- Carries the bumper plate of a driverless forklift under its body. Four share the work.
- Datum: the underside of the body's deck, which is 25 mm thick and has an M10 thread at each post.
- The bumper plate is 30 mm thick; its top is 80 mm below the deck.
- Nothing may hang below the plate's underside.
- If the truck drives against a wall, its wheel can push with up to 2.8 kN, level with the plate.
- The bumper is taken off from below for work on the castors.
- Floor dirt and splashes. 600 a year.

With M10 threads above and access from below, a long screw through a tube does the job: the tube is welded to the plate and sets its height, the screw clamps the tube to the deck.

The screw's head must not hang below the plate. So the tube is let 20 mm into the plate, which makes it 100 mm long. A 10 mm screw head under its end then finishes level with the plate's underside.

The tube sits in a 25 mm hole right through the plate, and the screw's head bears on the tube alone. Only the weld keeps the plate from dropping: a 4 mm fillet all round the tube, on the plate's top, where it leaves the screw's head free.

Each post takes a quarter of the push, 0.7 kN, at 95 mm below the deck: 66 N·m. A tube of 25 mm outside and 11 mm inside has 1,476 mm³, so the stress is 45 MPa, low for S235. The thick wall also gives the screw a solid face to clamp on.

It is sawn from tube, welded to the plate and then coated with it.

CAD program (CadQuery, mm):

```python
"""Bumper post. Let into the bumper plate, so that its screw's head lies sunk.

z = 0 is its lower end, inside the plate; the deck's underside is at z = 100.
"""

import cadquery as cq

CLEAR = {3: 3.4, 4: 4.5, 5: 5.5, 6: 6.6, 8: 9, 10: 11, 12: 13.5, 16: 17.5}
SKIRT_LOW = 100
FRAME_Z = 180
BUMPER_POST_SUNK = 20


def sleeve(outer, bore, length):
    return cq.Workplane("XY").circle(outer / 2).circle(bore / 2).extrude(length)


BUMPER_POST = (25, CLEAR[10], FRAME_Z - SKIRT_LOW + BUMPER_POST_SUNK)

result = sleeve(*BUMPER_POST)
```
